We need a cover for the memory card slot in the right flank of a small drone's belly. It must sit flush, open with a fingernail, and stay attached while the card is changed. Outdoor use, -10 to 40 °C, 50,000 a year.

Datum: x outboard from the centre line, y forward, z up from the ground. The belly's skin is 1.2 mm thick; its outside runs through (x, z) = (18, 8.8), (25.7, 14) and (27.2, 16). The opening takes all of it outboard of x = 19.2, from y = 10.4 to 41, with 1.5 mm corners, up to the seam at z = 16. Above the seam the frame has a notch to fill, y = 10.4 to 23.6, up to z = 16.9. Inside the belly, at x = 21.2, y = 37.4, is an eye with a 1.7 mm hole from z = 13.8 to 15; above it there is free height to z = 23.

The cover has to bend, snap and hang on by itself, so it is one piece of moulded TPE. Its body continues the belly's 1.2 mm skin and follows the same outside, with 0.05 mm of play at the edges. A lip 0.85 mm high fills the frame's notch.

At each end a barb 3 mm wide and 0.8 mm thick reaches 0.7 mm behind the skin and keeps the cover shut. A nail notch 6 mm long opens at the top edge, with a 1 mm wall behind it, so that the nail does not break through.

The tether is a 1.4 mm stem with a 2.6 mm head. The tapered head has to be pulled once through the 1.7 mm eye, and then cannot slip back by itself. Without a tail there is nothing to pull: a tip that narrows to 1 mm is as wide as the hole 0.6 mm from its end, and the eye is 1.2 mm thick, so the tip stops 0.6 mm short of the far side, and the soft stem buckles if it is pushed. So a tail 10 mm long leads the head, 1.4 mm thick at the head and 1.2 mm at its end. It passes the eye freely, and 9 mm of it stand out inside the belly to be gripped. It is cut off at the head once that is through, before the belly goes on the drone; the head then ends at z = 22, 1 mm below the limit. The head's underside stands 5 mm above the eye, so the open cover comes 5 mm out and turns aside from the card.

The part in build123d (millimetres):

```python
"""Port cover right.

It is drawn as the left cover, with y toward the tail, and mirrored at the end, so that y of the result points forward.
"""

import functools
import math
from build123d import *

WALL = 1.2
DRAFT = 1.0
BELLY_Z = 8.8
BELLY_SEAM_Z = 16
HULL_PLAN = [(24, -70), (27.2, -38), (27.2, 15), (25, 55), (17.5, 71.5)]
HULL_RADII = [2.2, 80, 120, 14, 6]
BELLY_PLANS = [(BELLY_Z, [(17.5, -49), (18, -38), (18, 15), (19.5, 54), (13.5, 66)]), (14, [(22.4, -68.3), (25.7, -38), (25.7, 15), (24, 54.7), (16.6, 70.3)]), (BELLY_SEAM_Z, HULL_PLAN)]
PORT_COVER_X, PORT_COVER_Y, PORT_NOTCH = 19.2, (-41, -10.4), (-23.6, 16.9)  # over the USB-C socket on the left and the card slot on the right
TETHER_AT, TETHER_D, TETHER_EYE_Z, NAIL_NOTCH = (21.2, -37.4), 1.4, (13.8, 15), (24.9, (-31, -25), 14.5)


def tan(degrees):
    return math.tan(math.radians(degrees))


def outline(corners, radii):
    """A closed flat wire through the corners, each rounded by its radius."""
    points = [Vector(*c) for c in corners]
    radii = radii if isinstance(radii, list) else [radii] * len(points)
    ways = [((a - p), (b - p)) for a, p, b in zip(points[-1:] + points, points, points[1:] + points[:1])]
    halves = [math.radians(a.get_angle(b)) / 2 for a, b in ways]
    wanted = [r / math.tan(h) for r, h in zip(radii, halves)]
    room = [min(1, 0.98 * b.length / max(t + u, 1e-9)) for (a, b), t, u in zip(ways, wanted, wanted[1:] + wanted[:1])]
    arcs = []
    for k, (p, (a, b), h) in enumerate(zip(points, ways, halves)):
        t, a, b = wanted[k] * min(room[k - 1], room[k]), a.normalized(), b.normalized()
        arcs.append((p + a * t, p + (a + b).normalized() * (t * (1 - math.sin(h)) / math.cos(h)) if t else None, p + b * t))
    edges = []
    for (start, middle, end), following in zip(arcs, arcs[1:] + arcs[:1]):
        if middle is not None:
            edges.append(Edge.make_three_point_arc(start, middle, end))
        edges.append(Edge.make_line(end, following[0]))
    return Wire(edges)


def whole(half):
    """A half outline and its mirror image."""
    return list(half) + [(-x, y) for x, y in half[::-1] if x]


def both(radii, half):
    return list(radii) + [r for r, (x, _) in zip(radii[::-1], half[::-1]) if x]


def inset(corners, by):
    """The outline with each side moved inward, all by one distance or each by its own."""
    points = [Vector(*c) for c in corners]
    sides = [(b - a).normalized() for a, b in zip(points, points[1:] + points[:1])]
    turn = math.copysign(1, sum(a.cross(b).Z for a, b in zip(points, points[1:] + points[:1])))
    by = by if isinstance(by, list) else [by] * len(points)
    moved = []
    for k, p in enumerate(points):
        a, b = sides[k - 1], sides[k]
        q = p + (b * by[k - 1] - a * by[k]) * (turn / a.cross(b).Z)
        moved.append((q.X, q.Y))
    return moved


def hull(rows, radii, wall=0.0, ruled=False, at=Plane.XY):
    """A solid through rows (height, corners); with a wall, the room inside it, open at both ends."""
    wires = []
    for k, (height, corners) in enumerate(rows):
        own = radii[k] if isinstance(radii, tuple) else radii
        own = own if isinstance(own, list) else [own] * len(corners)
        if wall:
            (h0, before), (h1, after) = rows[max(k - 1, 0)], rows[min(k + 1, len(rows) - 1)]
            steps = []
            for i, corner in enumerate(corners):
                j = (i + 1) % len(corners)
                side = (Vector(*corners[j]) - Vector(*corner)).normalized()
                drift = (Vector(*after[i]) + Vector(*after[j]) - Vector(*before[i]) - Vector(*before[j])) / 2
                steps.append(wall * math.hypot(1, side.cross(drift).Z / (h1 - h0)))
            corners, own = inset(corners, steps), [r and max(r - wall, 0.3) for r in own]
        wires.append(outline([at.from_local_coords((x, y, height)) for x, y in corners], own))
    return Solid.make_loft(wires, ruled)


def prism(corners, radius, start, end, draft=DRAFT, at=Plane.XY):
    """An outline as drawn at start, run to end; a positive draft narrows it on the way."""
    step = abs(end - start) * tan(draft)
    radii = radius if isinstance(radius, list) else [radius] * len(corners)
    return hull([(start, corners), (end, inset(corners, step))], (radii, [r and max(r - step, 0.15) for r in radii]), ruled=True, at=at)


def block(x, y, z):
    return Solid.make_box(abs(x[1] - x[0]), abs(y[1] - y[0]), abs(z[1] - z[0]), Plane((min(x), min(y), min(z))))


def layer(low, high):
    return block((-300, 300), (-300, 300), (low, high))


def cut(solids):
    add(solids, mode=Mode.SUBTRACT)


def keep(solid):
    add(solid, mode=Mode.INTERSECT)


def common(a, b):
    return Compound(list((a & b).solids()))


def along_z(rows, radii, wall=0.0, ruled=False):
    return hull([(z, whole(half)) for z, half in rows], both(radii, rows[0][1]), wall, ruled)


@functools.cache
def belly(wall=0.0):
    return common(along_z(BELLY_PLANS, HULL_RADII, wall, True), layer(BELLY_Z + wall, 30)) if wall else along_z(BELLY_PLANS, HULL_RADII, 0, True)


def plug_notch(play=0.0):
    """The frame's notch over the belly seam; less the play, the lip that fills it."""
    return block((20, 30), (PORT_NOTCH[0] + play, PORT_COVER_Y[1] - play), (BELLY_SEAM_Z - 0.5, PORT_NOTCH[1] - play))


def inlay(skin, opening):
    """A flush piece that fills an opening in a cover."""
    with BuildPart() as piece:
        add(opening)
        keep(skin())
        cut(skin(WALL))
    return piece.part


def port_opening(play=0.0):
    front, rear = PORT_COVER_Y
    return prism(inset([(PORT_COVER_X, front), (34, front), (34, rear), (PORT_COVER_X, rear)], play), 1.5 - play, 5, BELLY_SEAM_Z + 1, 0)


def port_tabs():
    """A barb at each end keeps the cover shut"""
    front, rear = PORT_COVER_Y
    return [block((21, 24), y, (5, BELLY_SEAM_Z)) for y in ((front - 0.7, front + 1.4), (rear - 1.4, rear + 0.7))]


def tether():
    """Its head is pulled through an eye in the belly by a tail, which is then cut off at the head; the open cover hangs 5 mm out on it, and turns aside"""
    radius, neck = TETHER_D / 2, TETHER_EYE_Z[1] + 5
    return Pos(*TETHER_AT) * turned([(0, 11.8), (radius + 0.1, 11.8), (radius, neck), (radius + 0.6, neck + 0.2), (radius + 0.6, neck + 0.6), (radius, neck + 2), (radius - 0.1, neck + 12), (0, neck + 12)])


def nail_notch(grown=0.0):
    x, (front, rear), z = NAIL_NOTCH
    return block((x - grown, 30), (front - grown, rear + grown), (z - grown, BELLY_SEAM_Z))


def make_port_cover_left():
    side, stem = HULL_PLAN[1][0], tether()
    with BuildPart() as cover:
        add(inlay(belly, port_opening(0.05)))
        add([common(tab, belly(WALL)) - belly(WALL + 0.8) for tab in port_tabs()])
        add([common(plug_notch(0.05), block((side - WALL, side), (-50, 0), (BELLY_SEAM_Z, 20))), stem, common(nail_notch(1), belly(0.3))])
        cut(nail_notch())
    return cover.part


def turned(profile):
    with BuildPart() as piece:
        with BuildSketch(Plane.XZ):
            Polygon(*profile, align=None)
        revolve(axis=Axis.Z)
    return piece.part


left = make_port_cover_left()

with BuildPart() as piece:
    add(left)
    mirror(about=Plane.XZ, mode=Mode.REPLACE)

result = piece.part
```
